- Locks the tail of a lever that holds a drone's parachute; a 30° turn after landing frees it.
- Datum: the axis of the micro servo that turns it, upright, with an output spline of 15 teeth, 4.8 mm across and 3 mm long.
- The lever's tail, 4 mm thick, lies on the centreline ahead of the axis, between two fixed cheeks. These are 4 mm thick, with inner faces 2.2 mm either side of the centreline.
- Each cheek has a window 5.1 mm long and 3.6 mm high, centred 23.5 mm ahead of the axis.
- A bulkhead crosses 12 to 15 mm ahead of the axis. Its opening runs from 4 mm on one side to 26 mm on the other.
- The tail presses down with 165 N as the canopy opens. The servo must not carry that; it has 0.35 N m at most.
- 150 a year.

A straight pin would need a slide and a link. A finger curved about the servo's own axis passes both cheek windows by turning alone, so the bolt is one flat piece.

The finger runs at 24 mm radius, 3.5 mm wide and 3 mm thick. Shut, it reaches from the near cheek, under the tail, through the far one. The cheeks carry the 165 N on both sides: over 8.4 mm between their middles this gives 165 × 8.4 / 4 / 5.25 = 66 MPa, far below the yield of 7075-T6.

A turn of 30° draws the tip clear of the tail but leaves it in the near cheek, so it stays guided. The 6 mm arm joins the finger 40° round, which keeps it off the cheeks and inside the bulkhead's opening.

The outline is laser-cut from 3 mm sheet. The spline is broached through a drilled hole, with 0.03 mm of play, in an 11 mm boss. Tumbling and anodising help it slide.

The model, in FreeCAD:

```python
"""Release bolt. Its curved finger passes through both cheeks, under the lever's tail; the cheeks, not the servo, bear the load."""

import math
import FreeCAD as App
import Part
from FreeCAD import Vector

SPLINE_D = 4.8
SPLINE_ROOT = 4.2
SPLINE_TEETH = 15
SPLINE_PLAY = 0.03
BOLT_R = 24
BOLT_W = 3.5
BOLT_T = 3
BOLT_ARC = (-17, 40)


def polar(radius, angle):
    """The point at this radius and angle, in degrees from +x."""
    a = math.radians(angle)
    return Vector(radius * math.cos(a), radius * math.sin(a), 0)


def channel(a, b, width):
    """A bar with round ends from a to b; here, the arm."""
    along = (b - a).normalize() * (width / 2)
    side = Vector(-along.y, along.x, 0)
    outline = Part.Wire([
        Part.LineSegment(a - side, b - side).toShape(),
        Part.Arc(b - side, b + along, b + side).toShape(),
        Part.LineSegment(b + side, a + side).toShape(),
        Part.Arc(a + side, a - along, a - side).toShape(),
    ])
    return Part.Face(outline).extrude(Vector(0, 0, BOLT_T))


def spline_corners(play=0):
    """The 15-tooth output spline of a micro servo."""
    return [polar((SPLINE_ROOT if k % 2 else SPLINE_D) / 2 + play, 180 * k / SPLINE_TEETH) for k in range(2 * SPLINE_TEETH)]


start, end = BOLT_ARC[0] - 90, BOLT_ARC[1] - 90
middle = (start + end) / 2
r_in, r_out = BOLT_R - BOLT_W / 2, BOLT_R + BOLT_W / 2

start_tip = polar(BOLT_R, start) + polar(BOLT_W / 2, start - 90)
end_tip = polar(BOLT_R, end) + polar(BOLT_W / 2, end + 90)
finger_outline = Part.Wire([
    Part.Arc(polar(r_out, start), polar(r_out, middle), polar(r_out, end)).toShape(),
    Part.Arc(polar(r_out, end), end_tip, polar(r_in, end)).toShape(),
    Part.Arc(polar(r_in, end), polar(r_in, middle), polar(r_in, start)).toShape(),
    Part.Arc(polar(r_in, start), start_tip, polar(r_out, start)).toShape(),
])
finger = Part.Face(finger_outline).extrude(Vector(0, 0, BOLT_T))

arm = channel(Vector(0, 0, 0), polar(BOLT_R - 0.5, end), 6)

# The hub's seam lies inside the arm
hub = Part.makeCylinder(5.5, BOLT_T).rotated(Vector(0, 0, 0), Vector(0, 0, 1), end)

corners = spline_corners(SPLINE_PLAY)
spline = Part.Face(Part.makePolygon(corners + [corners[0]])).extrude(Vector(0, 0, BOLT_T))

bolt = hub.fuse(arm).fuse(finger).cut(spline).removeSplitter()

result = bolt
Part.show(result)
```
